An optical platform rests on three ceramic balls, 5 mm in diameter. Each needs a seat that centres it without play and lets it swivel for years with next to no grease.

The seat is bonded into a pocket in the platform's underside, 8 mm in diameter and 5.5 mm deep, with a 2.5 mm hole on through the platform. Measured up from the underside, the ball's centre is at 0.94 mm. Nothing of the seat may stand below the underside, because a flat spring lies there. The spring presses the ball upward with 9 N, and the platform's load adds up to 6 N.

The ball's 1.8 mm neck comes from below, 30° off the pocket's axis, and swings 14° either way from there. A knock from the side must not throw the ball out. We build 450 seats a year.

A cone touches the ball in one ring and centres it whatever the ball's exact size. I choose phosphor bronze, which runs well against hard ceramic with little grease. The seat is turned, and the cone is then lapped.

The cone is 90°, so it touches the ball on a 3.54 mm circle. It opens from a 3 mm vent to a 4 mm mouth, which leaves a narrow band on each side of that circle. The vent meets the platform's hole, so air and lapping residue can escape.

Below the cone a collar of 5.2 mm bore surrounds the ball with 0.1 mm of room. It reaches 0.44 mm past the ball's middle, so a sideways knock is stopped there instead of driving the ball out of the cone. The neck stays clear even at 44°.

The outside is 7.96 mm, which leaves a film for the adhesive, with small chamfers to enter the pocket. At 5 mm high, the seat ends 0.5 mm inside the underside.

The part in build123d (millimetres):

```python
"""Ball seat. The cone centres the ball; the collar round it takes a knock from the side.
z runs up from the seat's lower end, which lies 0.5 mm inside the platform's underside."""

from math import sqrt
from build123d import *

FLOOR = 4.5
RAIL_H = 6
RAISE = 0.5
KEY_H = 0.5
BODY_H = FLOOR + RAIL_H
STAGE_H = BODY_H + RAISE
RAIL_TOP = STAGE_H + KEY_H
SLOPE, GUIDE_R, GUIDE_Z = 30, 82.5, 47.5  # slope and place of the slide that carries the ball
ON_SLOPE = Pos(GUIDE_R, 0, GUIDE_Z) * Rot(0, -SLOPE, 0)
STEP_H = 9.5
FOOT_T = 1.5
POST_X = -15.5
POST_H = 11.2
GLUE_PLAY = 0.04
LEAD_IN = 0.3
BALL_D, CUP_D, CUP_H, CUP_BORE, CUP_MOUTH, CUP_VENT, CUP_DEPTH = 5, 8, 5, 5.2, 4, 3, 5.5
BALL_R, _, BALL_Z = (ON_SLOPE * Pos(POST_X, 0, RAIL_TOP + STEP_H + FOOT_T + POST_H)).position
PLATFORM_T = 7
HEIGHT = 75
PLATFORM_Z = HEIGHT - PLATFORM_T
CUP_Z = PLATFORM_Z + CUP_DEPTH - CUP_H
COLLAR_H = BALL_Z + BALL_D / sqrt(2) - CUP_MOUTH / 2 - CUP_Z  # up to the 90 degree seat
ON_FLOOR = (Align.CENTER, Align.CENTER, Align.MIN)

with BuildPart() as seat:
    Cylinder((CUP_D - GLUE_PLAY) / 2, CUP_H, align=ON_FLOOR)
    chamfer(seat.edges().filter_by(GeomType.CIRCLE), LEAD_IN)
    Cylinder(CUP_BORE / 2, COLLAR_H, align=ON_FLOOR, mode=Mode.SUBTRACT)
    with Locations(Pos(0, 0, COLLAR_H) * Rot(180, 0, 0)):
        CounterSinkHole(CUP_VENT / 2, CUP_MOUTH / 2, counter_sink_angle=90)

result = seat.part
```
